A vending kiosk's two steel doors rattle against their hook locks unless something soft pushes them outward along the lock side. When a door is shut, its inturned lip, 20 mm wide, stands 5 mm in front of the flat cabinet post, and the post is free at heights of 110 to 552, 611 to 992 and 1,017 to 1,789 mm above the floor, with hook slots starting 3 mm inboard of the lip's edge. Each door's hook catches the back of the post with 0.5 mm of play. The cabinet is vented, so no seal against water or air is wanted; we need 1,200 identical pieces a year, four to a kiosk, for indoor use.

The job is a light, even push over a 5 mm gap, so a soft foam strip is enough, cut from stock with no mould.

It is 7 mm thick when free. Shutting the door squeezes it by 2 mm, or 29 %, which leaves the foam well short of solid. Let go, the door moves out by the hook's 0.5 mm of play, and the 1.5 mm of squeeze that is left, or 21 %, keeps the hook pulled against the back of the post.

At 10 mm wide it takes half of the 20 mm lip. That leaves room to lay it by hand and keeps it off the hook slots.

One length has to serve every run. The middle run is 381 mm, and the upper one gives two lengths of 386 mm. A length of 370 mm fits them all and leaves at least 11 mm for placing, so the fitter handles only one piece. The ends are square, because nothing has to be sealed where two strips meet.

CAD program (build123d, mm):

```python
"""Door gasket, drawn free. z runs up from the strip's own lower end, not from the floor; y runs toward the cabinet, whose post has its face at y = 65."""

from build123d import *

CABINET_FRONT = 65
GASKET_T = 7
GASKET_L = 370


def across(axis, start, end):
    """The sketch plane for a prism from start to end: its (u, v) are (y, z) for X, (x, z) for Y and (x, y) for Z."""
    return {"X": Plane.YZ.offset(start), "Y": Plane.XZ.offset(-end), "Z": Plane.XY.offset(start)}[axis]


def pad(axis, us, vs, start, end, r=0, mode=Mode.ADD):
    """A rectangle between us and vs with corners of radius r, extruded."""
    with BuildSketch(across(axis, start, end)) as outline:
        with Locations((sum(us) / 2, sum(vs) / 2)):
            size = abs(us[1] - us[0]), abs(vs[1] - vs[0])
            RectangleRounded(*size, r) if r else Rectangle(*size)
    extrude(outline.sketch, end - start, mode=mode)


def about(middle, size):
    return middle - size / 2, middle + size / 2


with BuildPart() as strip:  # squeezed from 7 to 5, it presses the door against its hook; the cabinet is vented, not sealed
    pad("Z", about(0, 10), (CABINET_FRONT - GASKET_T, CABINET_FRONT), 0, GASKET_L)

result = strip.part
```
